- Fixes a plastic gear, which drives the tail rotor, to a helicopter's main shaft.
- Datum: the gear's lower face; heights upward on the shaft's axis.
- On the shaft sits a hardened sleeve, 16 mm outside, with 0.02 mm of play on the shaft. Sleeve and shaft have a common 4.02 mm cross hole at +9 mm, for a fitted bolt that already joins them. The bolt's ground shank reaches 19 mm from its head; the rest is thread.
- Gear: 20.05 mm bore, 4 mm web, four 3.2 mm holes on a 28 mm circle. It must run true for its mesh, which has 20° teeth and 0.2 mm of backlash.
- Below, a part that can stand still while the shaft turns ends at −4.5 mm. Above, a fixed bearing block begins at +13 mm.
- Torque to the tail: 2.3 N m at most, at 1,400 rpm.
- Yearly number: 60.

The hub has 17.5 mm of height between a part that may stand still and a fixed block. It runs from −4.3 to +12.5 mm and touches neither.

The gear lies on a 35 mm flange, 4.3 mm thick, and is centred by a 20 mm spigot. Four M3 screws go through the web into the flange. At 2.3 N m each carries only about 41 N, which is gentle on a plastic gear.

The bolt that joins sleeve and shaft also drives the hub, through a reamed 4.02 mm hole in the spigot. So there is no key or set screw to slip. The wall there is 2 mm. The force on each side is 2.3 / 0.018 = 128 N, or 16 MPa of bearing pressure on the head's side. On the nut's side the 19 mm shank ends 1 mm inside the 20 mm spigot, so only half the wall bears, with 32 MPa. 6061 takes both easily.

Spigot and 16.02 mm bore are turned in one chucking. What is left is the play of three seats: the gear can sit 0.025 mm off centre on the spigot, the hub 0.01 mm on the sleeve, and the sleeve 0.01 mm on the shaft, so the gear runs out by up to 0.09 mm. That changes the backlash by only 2 × 0.045 × tan 20° = 0.03 mm either way, which the mesh allows. The cross hole and the threads follow in a jig.

The model, in CadQuery:

```python
"""Gear hub. z = 0 is the face that the tail gear lies on."""

import cadquery as cq

LEAD_IN = 0.3
SLIP = 0.02
FREEWHEEL = (16, 22, 16)  # HF1616
UPPER_Z = 560
FREEWHEEL_Z = 522.5
BUSH_L = 2
FREEWHEEL_L = FREEWHEEL[2] + 2 * BUSH_L
TAIL_GEAR_Z = 547
TAIL_SCREW_R = 14
GEAR_HUB_D = 20
GEAR_BOLT_Z = 556
GEAR_BOLT_D = 4

foot, top, bore = FREEWHEEL_Z + FREEWHEEL_L + 0.2 - TAIL_GEAR_Z, UPPER_Z - 0.5 - TAIL_GEAR_Z, FREEWHEEL[0] / 2 + 0.01

bolt_hole = (
    cq.Workplane("XZ", origin=(0, 0, GEAR_BOLT_Z - TAIL_GEAR_Z))
    .circle((GEAR_BOLT_D + SLIP) / 2)
    .extrude(GEAR_HUB_D, both=True)
)

hub = (
    cq.Workplane("XY")
    .circle(17.5)
    .extrude(foot)
    .faces(">Z")
    .workplane(origin=(0, 0, 0))
    .polarArray(TAIL_SCREW_R, 45, 360, 4)
    .hole(3)
    .faces(">Z")
    .workplane(origin=(0, 0, 0))
    .circle(GEAR_HUB_D / 2)
    .extrude(top)
    .faces(">Z")
    .edges()
    .chamfer(LEAD_IN)
    .faces(">Z")
    .workplane(origin=(0, 0, 0))
    .hole(2 * bore)
    .cut(bolt_hole)
)

result = hub
```
